Between the spinning rows of a turbomolecular pump stand fixed rows that pass the gas on downward. Design half of such a row; two alike make a ring. Heights are in mm from its underside.
- Rotor: 136 across, one piece, so each half must slide in from the side. It turns anticlockwise seen from the inlet. The row below ends at −0.8. The row above starts at 4.4, with blades at 31°, leading edge up, from radius 40 to 68. The drum between them is 71 across.
- Spacer rings clamp the outer edge from below and above, on a flat land from 138 to 142.3 diameter. A lip of 143 bore centres it.
- Inrushing air presses down on the row with 100 mbar, and nothing may touch.
- High vacuum, process gas.
- 4,000 halves a year.

At 4,000 a year a small stamping die pays, so each half is one piece of 0.8 mm sheet with 22 vanes cut and bent up out of it. Aluminium 5052-H32 is soft enough for a bend radius of one thickness.

The vanes stand at 25°, leaning the opposite way to the rotor's blades. All rise to the same side, up to 3.6 mm, so the half slides through the 5.2 mm space and ends 0.8 mm under the next row. The 73 mm bore clears the drum by 1 mm. The outer rim stays flat for clamping.

Each vane hangs on a spoke that widens from 1.2 mm to 2 mm at the outer rim, where bending is greatest. With 100 mbar on the row, a spoke bears 2.35 N at 14.2 mm: 2.35 × 14.2/(2 × 0.8²/6) = 156 MPa, against a yield of about 190. As a free cantilever it would sag past the 0.8 mm gap. The design relies on inner rim and vanes to stiffen it, which must be tested.

CAD program (FreeCAD, mm):

```python
"""Middle stator."""

import math
import FreeCAD as App
import Part
from FreeCAD import Vector

ROOT, VANE_ANGLE, VANES, SHEET, NECK = 40, 25, 22, 0.8, 2
ROTOR_D = 136
STATOR_D, STATOR_RIM, STATOR_SPLIT, SLOT_W = 142.6, 3.5, 0.1, 0.6


def polygon(*corners):
    """Flat face through the corners."""
    points = [Vector(*corner) for corner in corners]
    return Part.Face(Part.makePolygon(points + points[:1]))


def window_angle():
    """What one vane's opening spans; the rest of the pitch is a spoke, which widens toward the outer rim."""
    return 180 / VANES - math.degrees(NECK / (ROTOR_D / 2))


def vane_window():
    """That opening, beside a spoke whose edge lies along x."""
    slope, tip = math.tan(math.radians(window_angle())), ROTOR_D / 2
    return [(ROOT, 0), (ROOT, -ROOT * slope), (tip, -tip * slope), (tip, 0)]


def vane_flat():
    """The vane in that opening before it is set."""
    turn, slot = math.radians(window_angle()), max(SLOT_W, SHEET)
    inner, outer = ROOT + slot, ROTOR_D / 2 - slot
    return [(inner, 0), *[(x, slot / math.cos(turn) - x * math.tan(turn)) for x in (inner, outer)], (outer, 0)]


def vane_allowance():
    """Of the bend, whose inside radius is one thickness."""
    return math.radians(VANE_ANGLE) * 1.38 * SHEET


def stator_vane():
    (inner, _), *edge, (outer, _) = vane_flat()
    hinge, axis = Vector(0, 0, 2 * SHEET), Vector(-1, 0, 0)
    section = polygon((inner, 0, 0), (outer, 0, 0), (outer, 0, SHEET), (inner, 0, SHEET))
    bend = section.revolve(hinge, axis, VANE_ANGLE)
    flat = polygon((inner, 0), *[(x, y + vane_allowance()) for x, y in edge], (outer, 0))
    blade = flat.extrude(Vector(0, 0, SHEET)).rotated(hinge, axis, VANE_ANGLE)
    return bend.fuse(blade).removeSplitter()


def half_ring(outer, inner):
    """Half of a flat ring, ending at the split."""
    y_outer = math.sqrt(outer**2 - STATOR_SPLIT**2)
    y_inner = math.sqrt(inner**2 - STATOR_SPLIT**2)
    a, b = Vector(STATOR_SPLIT, -y_outer, 0), Vector(STATOR_SPLIT, y_outer, 0)
    c, d = Vector(STATOR_SPLIT, y_inner, 0), Vector(STATOR_SPLIT, -y_inner, 0)
    edges = [
        Part.Arc(a, Vector(outer, 0, 0), b).toShape(),
        Part.LineSegment(b, c).toShape(),
        Part.Arc(c, Vector(inner, 0, 0), d).toShape(),
        Part.LineSegment(d, a).toShape(),
    ]
    return Part.Face(Part.Wire(edges))


def polar(shape, angles):
    return [shape.rotated(Vector(0, 0, 0), Vector(0, 0, 1), angle) for angle in angles]


vane, first = stator_vane(), window_angle() - 90
angles = [first + i * 180 / VANES for i in range(VANES)]
window = polygon(*vane_window()).extrude(Vector(0, 0, SHEET))

half = half_ring(STATOR_D / 2, ROOT - STATOR_RIM).extrude(Vector(0, 0, SHEET))
half = half.cut(polar(window, angles))
half = half.fuse(polar(vane, angles)).removeSplitter()

result = half
Part.show(result)
```
